Inside a closed optical module, a chip must pass its heat to the metal lid above it.
- Chip: 5 x 5 mm flat top, 0.5 W.
- Lid: flat and parallel, 0.55 mm above the chip; both heights vary by a few hundredths.
- At most 10 K between chip and lid, with the lid at up to 70 °C.
- No electrical path from chip to lid, and no hard push on the chip's solder joints.
- It must stay on the lid while the lid is turned over and fitted by hand.
- 200,000 a year.

A gap that varies, a soft push and electrical insulation together point to a filled silicone gap pad. I take sheet of 3 W/mK, 0.75 mm thick. Closing the lid squeezes it to 0.55 mm, or 27%, so it still touches both faces when the heights vary.

The pad is 4.5 mm square, 0.25 mm inside the chip's edges all round, and spreads as it is squeezed. Counting only its free area, the resistance is 0.00055 / (3 x 0.0045²) = 9 K/W. At 0.5 W that is 4.5 K, under half the limit.

It is die-cut, with 0.5 mm corner radii to suit a bent steel rule. The sheet's own tack holds it to the lid, so it needs no glue layer, which would add resistance.

CAD program (CadQuery, mm):

```python
"""Thermal pad."""

import cadquery as cq

PAD_W = 4.5
PAD_R = 0.5
PAD_T = 0.75
length = PAD_W
width = PAD_W
radius = PAD_R
thickness = PAD_T

result = (
    cq.Workplane("XY")
    .rect(length, width)
    .extrude(thickness)
    .edges("|Z")
    .fillet(radius)
)
```
